A 30 x 30 x 10 mm fan, with screw holes on a 24 mm square and a 27.6 mm opening, has to blow down on a computer's processor inside a buoy's electronics tube, and this part holds it. With the origin on the tray's top under the processor's centre (x right, y aft, z up, in mm), the heat sink and a camera ribbon reach z = 24, the tray has 3.4 mm holes at x = 38.5, y = -26 and -36, the computer's nearest socket ends at x = 33.7, and a 5 mm tie rod runs along at x = 37.7, z = 37.2. The tube's wall is 50.8 mm from an axis at x = 4.5, z = 4. The fan weighs 9 g, the air may reach 50 C, and 20 are needed per year.

The computer fills the space under the fan, so the support must stand to one side. One post, 8 x 20 mm, fits between the socket at x = 33.7 and the tube's wall, with 0.8 mm to the socket. Two M3 screws from below enter inserts in its foot, and two screws stop it turning.

At the top a plate 6 mm thick reaches across to a seat 32 mm wide. Its underside is at z = 26, about 2 mm above heat sink and ribbon, and its top at z = 32 passes 2.7 mm below the tie rod. A 26 mm opening lets the air down.

The fan is so light that two screws at opposite corners hold it, in inserts in the plate.

I print it in PETG, upside down. The plate's top is flat and lies on the bed, and the post grows from it without supports.

CAD program (build123d, mm):

```python
"""Fan bracket. A post on the tray holds the fan's seat over the processor and the ribbon. Measured from the middle of the tube: the brief's origin lies at (-4.5, -73, -4)."""

from build123d import *

TRAY_TOP = -4
PI_Y = -60
PI_CHIP = (-4.5, -13)
FAN_PITCH = 24
FAN_Z = 28
FAN_SEAT_W, FAN_SEAT_T, FAN_SEAT_BORE = 32, 6, 26
FAN_POST, FAN_POST_W, FAN_POST_L, FAN_POST_PITCH = (34, -104), 8, 20, 10
MOUNT_END = 7
FAN_SPOT = (PI_CHIP[0], PI_Y + PI_CHIP[1])
FAN_SCREWS = [(FAN_SPOT[0] + side * FAN_PITCH / 2, FAN_SPOT[1] + side * FAN_PITCH / 2) for side in (-1, 1)]
FAN_POST_SCREWS = [(FAN_POST[0], FAN_POST[1] + side * FAN_POST_PITCH / 2) for side in (-1, 1)]
UP = (Align.CENTER, Align.CENTER, Align.MIN)

(x, y), (post_x, post_y), half = FAN_SPOT, FAN_POST, FAN_SEAT_W / 2
with BuildPart() as bracket:
    with BuildSketch(Plane.XY.offset(FAN_Z)) as seat:
        Polygon((x + half, y + half), (x - half, y + half), (x - half, y - half), (x + half / 2, y - half), (post_x - FAN_POST_W / 2, post_y - FAN_POST_L / 2),
                (post_x + FAN_POST_W / 2, post_y - FAN_POST_L / 2), (post_x + FAN_POST_W / 2, post_y + FAN_POST_L / 2), (x + half, y), align=None)
        fillet(seat.vertices().group_by(Axis.X)[0], 3)
        with Locations(FAN_SPOT):
            Circle(FAN_SEAT_BORE / 2, mode=Mode.SUBTRACT)
        with Locations(*FAN_SCREWS):
            Circle(2, mode=Mode.SUBTRACT)  # for M3 inserts
    extrude(amount=-FAN_SEAT_T)
    with Locations((*FAN_POST, TRAY_TOP)):
        Box(FAN_POST_W, FAN_POST_L, FAN_Z - TRAY_TOP, align=UP)
    with Locations(*[(x, y, TRAY_TOP) for x, y in FAN_POST_SCREWS]):
        Cylinder(2, MOUNT_END, align=UP, mode=Mode.SUBTRACT)  # for M3 inserts

result = bracket.part
```
